Two of these pieces, facing each other, hold a drone's leg tube against the underside of its belly plate. The tube is 12 mm in diameter, runs level, and has its axis 8 mm below the plate. M4 screws come from below into nuts in the plate, 11.5 mm to either side of the axis. In a hard loaded landing on both skids the tube presses up with about 240 N at each clamp; on one skid it is 890 N at the near clamp. A brace above the plate takes that force on. The far clamp is then pulled down with 650 N. The tube must neither slide nor turn, and a bent leg has to be exchangeable. Four pairs per aircraft make 480 pieces a year.

Upper and lower piece can be the same, so one part serves all eight places and is milled in batches from 6061-T6.

Each is 14 × 34 mm and 7.7 mm thick, with a 12 mm round seat across it. The split face lies 0.3 mm short of the tube's axis. A pair therefore keeps 0.6 mm of gap, and the screws squeeze the tube. With the seat's depth, the back ends exactly 8 mm from the axis, flat against the plate.

The 4.5 mm holes stand close to the tube, 23 mm apart. Seat, holes and outline are cut from the split face in one set-up, so they agree; then the back is faced.

The weak section is the 2 mm left behind the seat. Pulled down with 650 N, it sees 200 to 400 MPa, depending on how stiffly the screws hold its ends, against a yield of 240. A drop test on one skid has to decide.

The model, in FreeCAD:

```python
"""Leg clamp. One half; the leg's axis lies along x at z = 0."""

import FreeCAD as App
import Part
from FreeCAD import Vector

CLEAR_M4 = 4.5
LEG_D = 12
CLAMP = (14, 34, 7.7)
CLAMP_GAP = 0.3
CLAMP_SCREW_Y = 11.5

bottom = -CLAMP_GAP - CLAMP[2]

part = Part.makeBox(*CLAMP, Vector(-CLAMP[0] / 2, -CLAMP[1] / 2, bottom))
part = part.makeFillet(3, [e for e in part.Edges if e.BoundBox.ZLength > CLAMP[2] / 2])

screws = [
    Part.makeCylinder(CLEAR_M4 / 2, CLAMP[2] + 2, Vector(0, y, bottom - 1))
    for y in (-CLAMP_SCREW_Y, CLAMP_SCREW_Y)
]
leg = Part.makeCylinder(LEG_D / 2, CLAMP[1], Vector(-CLAMP[1] / 2, 0, 0), Vector(1, 0, 0))

result = part.cut(screws + [leg])
Part.show(result)
```
